A quadcopter's roof plate is held 2.5 mm above each arm root, and this piece fills that gap; 6,000 are needed a year. The root's top is about 22 mm wide and runs from 3.3 mm inboard to 5.6 mm outboard of the line through two M2.5 threads, which sit in separate plastic bosses 15 mm apart with an open way for wires between them. The 1.5 mm roof plate has 2.7 mm holes over the threads and a 4.5 mm hole midway. A hard landing passes about 170 N sideways between root and plate, and the roof comes off at every arm repair.

Two loose washers would fill the gap but are easily lost in the grass. One bar across both bosses is easier to find and closes the wire way under the plate. It is milled from 6061-T6 and anodised, because the screws clamp through it and a soft spacer would creep and let them loosen.

The bar is 8.6 x 22 x 2.5 mm, the footprint of the root, with 3.5 mm inboard corners that follow the round bosses. The screws pass through 2.7 mm holes. A 4.3 mm spigot rises 1.5 mm into the plate's middle hole and ends flush with its top. It locates the spacer in the roof while the screws go in, and its 0.3 mm chamfer helps it find the hole. A 1.5 mm bore runs through the spigot.

The model, in CadQuery:

```python
"""Arm spacer."""

import cadquery as cq

ROOT_SCREWS = 15
CLEAR_M25 = 2.7
PLATE_T, SPACER_T = 1.5, 2.5
SPACER_BACK, SPACER_REACH, SPACER_WIDTH = 3, 5.6, 22
SPIGOT = 4.3
SPIGOT_BORE = 1.5
SPIGOT_CHAMFER = 0.3

spigot = (
    cq.Workplane("XY")
    .circle(SPIGOT / 2)
    .extrude(SPACER_T + PLATE_T)
    .faces(">Z")
    .chamfer(SPIGOT_CHAMFER)
)

spacer = (
    cq.Workplane("XY")
    .box(SPACER_BACK + SPACER_REACH, SPACER_WIDTH, SPACER_T, centered=(False, True, False))
    .translate((-SPACER_BACK, 0, 0))
    .edges("|Z").edges("<X").fillet(3.5)
    .edges("|Z").edges(">X").fillet(1)
    .union(spigot)
    .faces(">Z")
    .workplane(origin=(0, 0, 0))
    .hole(SPIGOT_BORE)
    .rarray(1, ROOT_SCREWS, 1, 2)
    .hole(CLEAR_M25)
)

result = spacer
```
